Wet clippings build up on a mower's left rear tyre, and a sprung scraper behind it must knock them off. Datum: the scraper's pivot axis at its lower face; x outward, y backward, z up, in mm.

- Tyre: 210 across, axis at y −119, z 55, from x 20 to 61. Its tread rises past the scraper when driving forward.
- Pivot: a fixed post hanging from a ceiling at z 25, 10.2 across at its root, 9.7 at z 0. A 14 mm washer closes it below.
- Spring: 8.4 across, at x −26, z 7.3, from a fixed seat at y −17 to this part at y 4.5.
- Fixed stop: y 7.5, x −52 to −26, down to z 10.
- It yields 10° backward to a stone. There its tail meets a fixed rib over the spring: x −27.2 to −24.8, its rear end at y 0, down to z 11.8.
- Load: 43 N upward from the tread.
- 4,000 a year.

The scraper's edge stands about 1.5 mm off the tread: close enough to catch clumps, yet clear of a clean tyre. It is a 3 mm plate, 38 mm wide at its edge, that reaches 10 mm out of the body. Its outer side stands at x 60, because the tread runs to x 61: an edge that ended beside the body, at x 51, would leave the outer 10 mm of the tyre, a quarter of its width, unscraped. The plate's root on the body is 29 mm wide, so the tread's 43 N, spread along the edge, bends it to 43 × 10 / (29 × 3² / 6) = 10 MPa. If all 43 N falls on the outer corner, which overhangs the body, the plate bends along a slanting line 13 mm long and 14 mm from the load, to 43 × 14 / (13 × 3² / 6) = 31 MPa. Both suit moulded PA6-GF30, which bears about 100 MPa when damp.

The body is a box 24.5 mm high, which leaves 0.5 mm under the ceiling. A 3 mm web lies inside it with ribs above and below, so it is stiff without thick sections. Its bore widens upward to follow the post's taper, and a chamfer clears the radius at the post's root.

On the other side of the pivot, a short tail with an upright wall takes the spring. The spring holds that wall against the fixed stop. When a stone comes through, the scraper swings back and the tail compresses the spring.

The part in CadQuery (millimetres):

```python
"""Left wheel cleaner. Drawn about its pivot: a box behind the tyre, ribbed above and below its web, with a scraper in front and a tail for the spring."""

import math
import cadquery as cq

WALL = 3
DRAFT = 1.5
SIDES = (1, -1)
CLEANER_H = 24.5
CLEANER_PIVOT = 10
CLEANER_WEB, CLEANER_GRID, CLEANER_SLOT = 4, (-5, (14, 22, 29, 36, 43)), (-13, -3, 11, 14)
CLEANER_SPRING = (-26, (-17, 4.5))  # x, y from and to


def slope(degrees):
    return math.tan(math.radians(degrees))


def rect(x0, x1, y0, y1):
    return [(x0, y0), (x1, y0), (x1, y1), (x0, y1)]


def outline(plane, points, r=0, inset=0):
    """A closed convex wire, counterclockwise through (x, y) or (x, y, corner radius), drawn in by inset."""
    corners = [cq.Vector(p[0], p[1]) for p in points]
    ends = []
    for k, corner in enumerate(corners):
        a = (corner - corners[k - 1]).normalized()
        b = (corners[(k + 1) % len(corners)] - corner).normalized()
        corner = corner + cq.Vector(-a.y - b.y, a.x + b.x) * (inset / (1 + a.dot(b)))
        radius = points[k][2] if len(points[k]) > 2 else r
        if radius:
            radius -= inset
            half = math.acos(a.dot(b)) / 2
            reach, sag = radius * math.tan(half), radius / math.cos(half) - radius
            ends.append((corner - a * reach, corner + (b - a).normalized() * sag, corner + b * reach))
        else:
            ends.append((corner,))
    start = ends[-1][-1]
    path = plane.moveTo(start.x, start.y)
    for first, *arc in ends:
        path = path.lineTo(first.x, first.y)
        if arc:
            path = path.threePointArc(*arc)
    return path.close()


def pad(points, root, tip, r=0, draft=DRAFT, inset=0, on="XY"):
    """An outline drawn from the height root to the height tip, narrowing by its draft."""
    foot = outline(cq.Workplane(on).workplane(offset=root), points, r, inset)
    if not draft:
        return foot.extrude(tip - root)
    top = foot.workplane(offset=tip - root)
    return outline(top, points, r, inset + abs(tip - root) * slope(draft)).loft(ruled=True)


def peg(d, root, tip, draft=1):
    """A boss, pin or hole of diameter d at the height root, narrowing to the height tip."""
    length = abs(tip - root)
    direction = cq.Vector(0, 0, math.copysign(1, tip - root))
    cone = cq.Solid.makeCone(d / 2, d / 2 - length * slope(draft), length, cq.Vector(0, 0, root), direction)
    return cq.Workplane(obj=cone)


def rib(x0, x1, y0, y1, top):
    return pad(rect(x0, x1, y0, y1), 1, top, 0, 0.6)


def cleaner_slot():
    return pad(rect(*CLEANER_SLOT), 48.4, 70, 1, -2, on="YZ")


sx, (s0, s1) = CLEANER_SPRING
box = [(-7.4, -5, 4), (18, -16, 5), (50, -16, 4), (50, -2, 9), (28, 12, 22), (-7.4, 7, 5)]

cleaner = pad(box, 0, CLEANER_H, draft=1)
for root, tip in ((CLEANER_WEB + WALL, CLEANER_H + 1), (CLEANER_WEB, 0)):
    pocket = pad(box, root, tip, draft=-1, inset=3.2)
    cleaner = cleaner.cut(pocket.intersect(pad(rect(6.4, 70, -30, 30), root, tip, draft=-0.6)))

grid_y, grid_x = CLEANER_GRID
grid = [rect(8, 48, grid_y - 1, grid_y + 1), *(rect(x - 1, x + 1, -20, 20) for x in grid_x)]
for bar in grid:
    cleaner = cleaner.union(
        pad(bar, CLEANER_WEB + 1, 0.5, 0, 0.6).intersect(pad(box, 0, CLEANER_H, draft=0, inset=1.5))
    )

# the scraper, whose square outer side lets its edge reach across the tread, and the tail
cleaner = (
    cleaner
    .union(pad([(19, -14), (22, -26, 2), (60, -26, 2), (60, -22), (49, -14)], 0, WALL, draft=0))
    .union(pad(rect(-38, -6, s0 + 3, s1 + 2.9), 0, WALL, 2, 0))
    .union(rib(-37, -6, s1 - 0.1, s1 + 2.9, CLEANER_H))
)
for side in SIDES:
    cleaner = cleaner.union(rib(sx + side * 5.6 - 1, sx + side * 5.6 + 1, s0 + 8, s1 + 1, 11))
for x, top in ((22, 9.5), (36, 5)):
    cleaner = cleaner.union(pad(rect(x - 1, x + 1, -14, top), CLEANER_WEB + 1, CLEANER_H - 1, 0, 0.6))

cleaner = (
    cleaner
    .union(peg(CLEANER_PIVOT + 5.6, 1, CLEANER_H, draft=0.6))
    .cut(peg(CLEANER_PIVOT - 0.05, -1, CLEANER_H + 1, draft=-0.6))
    .cut(cleaner_slot())
    .cut(peg(CLEANER_PIVOT + 2, CLEANER_H, CLEANER_H - 1, draft=45))  # room for the radius on the pivot
)

result = cleaner
```
